A small farm vehicle steers its front wheels by forks on vertical pins. This part holds one pin's bearings in the front beam.

- Beam: 50 x 50 x 3 mm box tube in mild steel; a vertical hole through it will be cut to suit. Datum: the beam's underside.
- Pin: 30 mm, running in two flanged bronze bushes, 34 mm outside and 24 mm long. Their flanges are 42 mm across and 2 mm thick, and lie on the part's ends.
- The fork's top plate turns 8 mm below the datum and carries the lower flange.
- Worst load: 1.8 kN upward and 0.9 kN sideways at the tyre's contact, 449 mm below the datum.
- Both bushes must line up after the part is fixed for good.
- Outdoors, in mud. 120 a year.

The sideways load governs, so the bushes need to stand well apart. A length of 90 mm puts their middles 66 mm apart. The part starts 6 mm below the beam, leaving 2 mm for the flange above the fork, and the rest stands out above.

The side load turns the pin with 0.9 kN x 455 mm = 410 N m about the lower bush. That gives 6.2 kN at the top and 7.1 kN at the bottom, or 7,100 / (30 x 24) = 9.9 MPa on the lower bush, which is modest for bronze.

I turn it from S235 hollow bar, which welds readily to the beam. The 42 mm outside matches the bush flanges and leaves a 4 mm wall round the 34 mm bore. Welding will pull the bore, so it is reamed through in one pass afterwards. The program shows the reamed bore; I turn it to 33.5 mm first, which leaves the reamer 0.5 mm to cut. Small chamfers at both ends of the bore lead the bushes in.

The part in CadQuery (millimetres):

```python
"""Kingpin housing. z points up from its lower end, which lies 6 mm below the beam's underside."""

import cadquery as cq

KINGPIN_BORE = 34
KINGPIN_HOUSING = 42
KINGPIN_L = 90

r, q = KINGPIN_BORE / 2, KINGPIN_HOUSING / 2
result = (
    cq.Workplane("XZ")
    .polyline([
        (r + 0.5, 0),
        (q - 1, 0),
        (q, 1),
        (q, KINGPIN_L - 1),
        (q - 1, KINGPIN_L),
        (r + 0.5, KINGPIN_L),
        (r, KINGPIN_L - 0.5),
        (r, 0.5),
    ])
    .close()
    .revolve(360, (0, 0, 0), (0, 1, 0))
)
```
